In a robot's forked forearm, one cheek must support the bending wrist and also let a fast drive shaft through on the same axis. This housing does both. Z runs outward along that axis from the fork's centre.

The cheek lies between Z 48 and 62, with a Ø62 bore and four M4 threads on PCD 74. The wrist brings a 45×58×7 ball bearing at Z 30 to 37 and a 45×60×7 shaft seal at Z 37 to 44. Both are already in place when the housing enters from outside.

The Ø15 shaft has 15×28×7 bearings at Z 38 to 45 and 61 to 68, with a 15×25×5 seal between them. A gear hub, Ø24, reaches out to Z 30. A pulley starts at Z 75.

Allow 800 N across the wrist bearing. Grease lies on the inner side. Yearly need: 300.

The wrist's seal rubs on this piece, so it is turned from C45 steel rather than aluminium. All its working diameters share one axis.

A Ø44.98 journal serves both the wrist bearing and the seal. The bearing slides on with 0.02 mm of play. A 5 mm long, 20° cone at the tip opens the seal lip without cutting it, and the Ø61.97 pilot is already in the cheek before the cone reaches the lip.

Inside, two Ø28.02 seats hold the shaft bearings. The Ø25 bore between them holds the shaft seal and gives each bearing a shoulder. The inner seat's bore continues to the tip and clears the gear hub by 2 mm a side.

An 86 mm flange, 6 mm thick, takes the four screws. At the cheek, 800 N on a 14.5 mm lever puts only about 1.4 MPa of bending stress on the hollow journal.

CAD program (build123d, mm):

```python
"""Cross shaft housing."""

import math
from dataclasses import dataclass
from build123d import *

FIT = 0.03
LEAD_IN = 0.5
SLIP = 0.02
SEAL_CONE = {45: 5, 32: 4}
SEAL_CONE_ANGLE = 20
DRILL_POINT, JIG_DRILL_POINT = 140, 118
PITCH = {3: 0.5, 4: 0.7, 5: 0.8, 6: 1, 8: 1.25, 10: 1.5, 16: 2}
TAP_DRILL = {3: 2.5, 4: 3.3, 5: 4.2, 6: 5, 8: 6.8, 10: 8.5}
CLEARANCE = {3: 3.4, 4: 4.5, 5: 5.5, 6: 6.6, 8: 9, 10: 11, 16: 18}


def polar(r, degrees, x=0, y=0):
    return x + r * math.cos(math.radians(degrees)), y + r * math.sin(math.radians(degrees))


def ring(pcd, count, start=0, x=0, y=0):
    return [polar(pcd / 2, start + 360 * k / count, x, y) for k in range(count)]


def above(z, x=0, y=0, turn=0):
    """A face that looks toward +Z."""
    return Plane((x, y, z), x_dir=(*polar(1, turn), 0), z_dir=(0, 0, 1))


SEAL_WIDTH = 7
SEAL_SEAT = 9
CHEEK_IN = 48
CHEEK_OUT = 62
WRIST_HALF = 46
SUPPORT_BEARING = (45, 58, 7)
SHAFT_BEARING = (15, 28, 7)
CROSS_SEAL, WRIST_SEAL = (15, 25, 5), (45, 60, SEAL_WIDTH)
WRIST_SEAL_Z = WRIST_HALF - SEAL_SEAT
SUPPORT_Z = WRIST_SEAL_Z - SUPPORT_BEARING[2]
CROSS_PILOT, CROSS_FLANGE, CROSS_FLANGE_WIDTH, CROSS_HOLES, CROSS_INNER = WRIST_SEAL[1] + 2, 86, 6, ring(74, 4, 45), 38


def turned(profile, plane=Plane.XY):
    """A body of revolution about Z through the corners (r, z); a third number rounds that corner."""
    section = Face(Wire.make_polygon([(p[0], 0, p[1]) for p in profile]))
    for r, z, radius in (p for p in profile if len(p) == 3):
        section = section.fillet_2d(radius, [section.vertices().sort_by_distance((r, 0, z))[0]])
    return plane * Solid.revolve(section, 360, Axis.Z)


@dataclass
class Holes:
    """Drilled, reamed, tapped or flat-bottomed holes; d is a tapped hole's thread and depth its full thread."""
    name: str
    plane: Plane
    points: list
    d: float
    depth: float
    kind: str = "drill"
    stock: float = 0
    deeper: float = 0  # the drill goes on so far
    jig: bool = False
    eased: bool = False  # a seal passes over its mouth, which is chamfered
    walled: bool = False  # a wall close by leaves room for a slim chamfer mill only

    @property
    def drill(self):
        return TAP_DRILL[self.d] if self.kind == "tap" else self.d - 0.2 * (self.kind == "ream")

    @property
    def drilled_depth(self):
        return self.depth + self.deeper + (2 * PITCH[self.d] if self.kind == "tap" else 1.5 * (self.kind == "ream" and not self.jig))

    @property
    def point(self):
        return 0 if self.kind == "flat" else self.drill / 2 / math.tan(math.radians((JIG_DRILL_POINT if self.jig else DRILL_POINT) / 2))

    def solids(self):
        r, top = self.d / 2, self.stock + 0.5
        pilot = [(self.drill / 2, -self.drilled_depth), (self.drill / 2, -self.depth)] if self.drilled_depth > self.depth else []
        hole = turned([(0, -self.drilled_depth - self.point), *pilot, (r, -self.depth), (r, top), (0, top)])
        return [self.plane * Pos(*p) * hole for p in self.points]


def machine(features):
    """Cuts the features from the part that is being built."""
    add([solid for feature in features for solid in feature.solids()], mode=Mode.SUBTRACT)


@dataclass
class Round:
    """Outside and inside of a turned piece as steps (diameter, from z, to z), rising along Z. Outer corners are chamfered, and slight steps tapered."""
    outside: list
    inside: list = ()
    chamfer: float = LEAD_IN
    root: float = 0  # radius in the inside corners of a piece that is quenched
    cone: float = 0  # length of the lead-in for a shaft seal, at the lower end

    def contour(self, inner=False):
        steps, sign, points = (self.inside, -1, []) if inner else (self.outside, 1, [])
        for k, (d, z0, z1) in enumerate(steps):
            for z, other, way in ((z0, k - 1, 1), (z1, k + 1, -1)):
                drop = sign * (d - steps[other][0]) / 2 if 0 <= other < len(steps) else math.inf
                across, along = (self.chamfer, self.chamfer) if drop > self.chamfer + 0.4 else (drop, 1)
                if self.cone and other < 0 and not inner:
                    across, along = self.cone * math.tan(math.radians(SEAL_CONE_ANGLE)), self.cone
                corner = [(d / 2 - sign * across, z), (d / 2, z + way * along)] if drop > 0 else [(d / 2, z, self.root) if self.root else (d / 2, z)]
                points += [p for p in corner[::way] if not points or math.dist(p[:2], points[-1][:2]) > 0.001]
        return points

    def solid(self):
        outer = self.contour()
        return turned(outer + (self.contour(True)[::-1] or [(0, outer[-1][1]), (0, outer[0][1])]))


CROSS_TOP, BEARING_WIDTH = CHEEK_OUT + CROSS_FLANGE_WIDTH, SHAFT_BEARING[2]
CROSS_CONE = SEAL_CONE[WRIST_SEAL[0]]
CROSS_NOSE = SUPPORT_Z - CROSS_CONE
CROSS_HOUSING = Round(  # one journal serves the 6809 and the wrist seal; the pilot is in the cheek before the cone reaches the lip
    [(SUPPORT_BEARING[0] - SLIP, CROSS_NOSE, CHEEK_IN), (CROSS_PILOT - FIT, CHEEK_IN, CHEEK_OUT), (CROSS_FLANGE, CHEEK_OUT, CROSS_TOP)],
    [(SHAFT_BEARING[1] + SLIP, CROSS_NOSE, CROSS_INNER + BEARING_WIDTH), (CROSS_SEAL[1], CROSS_INNER + BEARING_WIDTH, CROSS_TOP - BEARING_WIDTH), (SHAFT_BEARING[1] + SLIP, CROSS_TOP - BEARING_WIDTH, CROSS_TOP)],
    0.4, cone=CROSS_CONE)
CROSS_HOUSING_CUTS = [Holes("Screws", above(CROSS_TOP), CROSS_HOLES, CLEARANCE[4], CROSS_FLANGE_WIDTH + 0.5)]
shape = CROSS_HOUSING
cuts = CROSS_HOUSING_CUTS

with BuildPart() as piece:
    add(shape.solid())
    if cuts:
        machine(cuts)

result = piece.part
```
